A coreless motor drives a toy's propeller gear through this part. Datum: the motor's front face, heights along its shaft.

- Shaft: 1.0 mm, knurled, ending at 4.3. The motor's nose, 2.5 across, reaches 0.5.
- Mating gear: 34 teeth, module 0.3, 20°, shift -0.35, tip diameter 10.6, acetal; axis 6.75 mm away; teeth from 2.8 to 4.4.
- Propeller blades pass over at 5.1.
- The motor is inserted with this part already fitted, through a 4.5 mm hole.
- Motor torque: 0.9 mN m running, 2.7 stalled, at about 48,000 rpm.
- It must not slip on the shaft; no adhesive.
- The gears run dry and should be quiet.
- 500,000 a year.

Tooth count comes from the centre distance: 45 less 34 is 11. So few teeth would be undercut at 20°; a shift of (17 - 11) / 17 = 0.35 avoids it. The tip diameter is 4.0 mm, which passes the 4.5 mm hole.

Stalled, a tooth takes 2.7 / 1.65 = 1.6 N. Moulded PA6 carries that, and it is a good dry partner for acetal, since two unlike plastics wear less on each other.

The bore is 0.96 mm on the 1 mm shaft, so the knurl bites without adhesive. The wall from bore to tooth root is 0.9 mm. The pinion is 2.6 mm long, though the mating teeth are only 1.6 wide: the extra millimetre, on the motor's side, is for grip. It ends at 4.4, level with the gear and 0.7 mm below the blades. A lead-in at the motor end starts it on the shaft.

CAD program (CadQuery, mm):

```python
"""Pinion. Its motor end lies at z = 0, which is 1.8 above the motor's front face."""

import math
import cadquery as cq

MODULE, PRESSURE_ANGLE, SHIFT, BACKLASH = 0.3, 20, 0.35, 0.1
PINION_TEETH = 11
PINION_TIP_R, PINION_L, PINION_BORE = 2, 2.6, 0.96


def polar(r, angle):
    return r * math.cos(math.radians(angle)), r * math.sin(math.radians(angle))


def gear(teeth, shift, tip, length):
    """Involute spur teeth, one of them on x."""
    alpha, pitch = math.radians(PRESSURE_ANGLE), MODULE * teeth / 2
    base, root = pitch * math.cos(alpha), pitch - MODULE * (1.25 - shift)
    thickness = MODULE * (math.pi / 2 + 2 * shift * math.tan(alpha)) - BACKLASH / 2

    def flank(r, side, tooth):
        roll = math.acos(min(base / r, 1))
        half = thickness / (2 * pitch) + math.tan(alpha) - alpha - math.tan(roll) + roll
        return polar(r, tooth * 360 / teeth + side * math.degrees(half))

    middle = (base + tip) / 2
    outline = cq.Workplane("XY").moveTo(*flank(root, 1, -1))
    for k in range(teeth):
        outline = (
            outline.lineTo(*flank(root, -1, k))
            .lineTo(*flank(base, -1, k))
            .threePointArc(flank(middle, -1, k), flank(tip, -1, k))
            .lineTo(*flank(tip, 1, k))
            .threePointArc(flank(middle, 1, k), flank(base, 1, k))
            .lineTo(*flank(root, 1, k))
        )
    return (
        outline.close()
        .extrude(length)
        .edges("|Z")
        .filter(lambda edge: math.hypot(edge.Center().x, edge.Center().y) < root + 0.01)
        .fillet(MODULE / 4)
    )


bore = PINION_BORE / 2
bore_cutter = (
    cq.Workplane("XZ")
    .polyline([(0, 0), (bore + 0.1, 0), (bore, 0.25), (bore, PINION_L), (0, PINION_L)])
    .close()
    .revolve(360, (0, 0, 0), (0, 1, 0))
)

result = gear(PINION_TEETH, SHIFT, PINION_TIP_R, PINION_L).cut(bore_cutter)
```
